- Passes the turning force from a gear to the body of a toy robot, and lets the gear click over when the body is held.
- Datum: the gear's clutch face, on the pivot's axis.
- The gear is acetal. Its face has 48 V grooves, flanks at 40° to the face, 0.55 mm deep, from radius 12.6 to 16 mm.
- A 7 N spring presses the gear on; it slips at 0.08 to 0.12 N m, up to 17 clicks a second.
- Behind the ring is the body's flat drum face, 2.1 mm from the datum and 14.9 mm in radius.
- A stub on the drum, 6 mm dia, ends 0.2 mm short of the datum.
- The drum has a screw well 10.3 mm from the axis, 4.2 mm dia at its bottom and 9.1 mm deep. The screw's head fills the last 1.7 mm.
- Needed: 150,000 a year.

The ring must hold its place on the drum and wear slowly against acetal, so it is moulded in nylon.

It is a 2 mm disc, centred on the stub by a 6.1 mm bore. The 48 ridges stand near the rim, where a given spring force carries the most torque: 7 x tan 40° x 13.8 = 81 N mm without friction. Their crests are cut off 0.45 mm past the datum, so the flanks bear and not the tips.

A peg in the screw well stops the ring from turning, so it needs no fastener of its own; the spring keeps it in place. At 0.12 N m the peg carries 0.12 / 0.0103 = 12 N, about 1 MPa in shear. It is 2.4 mm long and stays clear of the screw's head. A hole from the front cores the peg, so that it does not sink.

The model, in FreeCAD:

```python
"""Clutch ring."""

from math import acos, atan2, cos, degrees, dist, radians, sin, tan

import FreeCAD as App
import Part
from FreeCAD import Vector


def polar(centre, radius, angle):
    return centre[0] + radius * cos(radians(angle)), centre[1] + radius * sin(radians(angle))


def heading(a, b):
    return degrees(atan2(b[1] - a[1], b[0] - a[0]))


def meeting(a, from_a, b, from_b):
    """The point at these distances from a and b, to the left of the line a to b."""
    span = dist(a, b)
    return polar(a, from_a, heading(a, b) + degrees(acos((from_a**2 + span**2 - from_b**2) / (2 * from_a * span))))


AXLE = (0, 23)
PIVOT, LIFT = (-23, 21.5), 70
FINE = 0.1
MODULE = 0.5
PINION_TEETH, WHEEL_TEETH, LIFT_TEETH = 12, 36, 68
CENTRES = MODULE * (PINION_TEETH + WHEEL_TEETH) / 2
LIFT_CLUSTER_AXIS = meeting(PIVOT, MODULE * (PINION_TEETH + LIFT_TEETH) / 2, AXLE, CENTRES)
LIFT_GEAR_X = 13.6
CROWN_TEETH, CROWN_R, CROWN_DEPTH, CROWN_FLANK, CROWN_GAP = 48, 12.6, 0.6, 40, 0.1  # the clutch's V teeth: inner radius, degrees from the face
FRAME_W = 11.5
DRUM_R = 15
DRUM_HUB_D = 6
DRUM_SCREW = (-15.5, 14.5)
WELL_D = 4.2


def post(at, d, start, end, draft):
    """A round boss or hole, d across at its end and wider at its start by the draft."""
    height = abs(end - start)
    way = Vector(0, 0, 1 if end > start else -1)
    return Part.makeCone(d / 2 + height * tan(radians(draft)), d / 2, height, Vector(at[0], at[1], start), way)


def meshed(driver, phase, follower, count):
    """How a wheel is turned to mesh with a pinion that is turned by phase."""
    line = heading(driver, follower)
    return line + 180 - 180 / count - (phase - line) * PINION_TEETH / count


def turned(corners):
    """Revolves a half section (radius, z) about z."""
    points = [Vector(r, 0, z) for r, z in corners]
    return Part.Face(Part.makePolygon(points + points[:1])).revolve(Vector(0, 0, 0), Vector(0, 0, 1), 360)


def shaft_hole(d, z0, z1, lead=0.3):
    """A hole along z with a lead-in at both ends."""
    return turned([(0, z0), (d / 2 + lead, z0), (d / 2, z0 + lead), (d / 2, z1 - lead), (d / 2 + lead, z1), (0, z1)])


def crown(outer, height):
    """V ridges that stand round z on z = 0, cut off at this height."""
    foot, top = ((CROWN_DEPTH - z) / tan(radians(CROWN_FLANK)) for z in (-CROWN_GAP, height))
    inner = CROWN_R - 0.5
    points = [Vector(inner, y, z) for y, z in ((foot, -CROWN_GAP), (top, height), (-top, height), (-foot, -CROWN_GAP))]
    ridge = Part.Face(Part.makePolygon(points + points[:1])).extrude(Vector(outer - inner, 0, 0))
    band = turned([(CROWN_R + 0.2, -1), (DRUM_R - 0.1, -1), (DRUM_R - 0.15, 1), (CROWN_R + 0.25, 1)])
    # the band's seam is turned away from the ridge
    band = band.rotated(Vector(0, 0, 0), Vector(0, 0, 1), 180)
    tooth = ridge.common(band).Solids[0]
    return [tooth.rotated(Vector(0, 0, 0), Vector(0, 0, 1), 360 * k / CROWN_TEETH) for k in range(CROWN_TEETH)]


def make_clutch_ring():
    """Lies on the frame's drum, its peg in the drum screw's well; z = 0 is the lift gear's face."""
    back, key = FRAME_W - LIFT_GEAR_X, polar((0, 0), dist(PIVOT, DRUM_SCREW), heading(PIVOT, DRUM_SCREW) - LIFT - LIFT_GEAR_TURN)
    ring = turned([(0, back), (DRUM_R, back), (DRUM_R - 0.04, -CROWN_GAP), (0, -CROWN_GAP)])
    ring = ring.fuse(post(key, WELL_D - 0.35, back + 0.5, back - 2.4, 3))
    ring = ring.cut(post(key, 1.8, 0, back - 1.2, 3))
    ring = ring.cut(shaft_hole(DRUM_HUB_D + FINE, back, -CROWN_GAP))
    return ring.multiFuse(crown(DRUM_R + 0.5, CROWN_DEPTH - 1.5 * CROWN_GAP)).removeSplitter()


LIFT_CLUSTER_TURN = meshed(AXLE, 0, LIFT_CLUSTER_AXIS, WHEEL_TEETH)
LIFT_GEAR_TURN = meshed(LIFT_CLUSTER_AXIS, LIFT_CLUSTER_TURN, PIVOT, LIFT_TEETH)

result = make_clutch_ring()
Part.show(result)
```
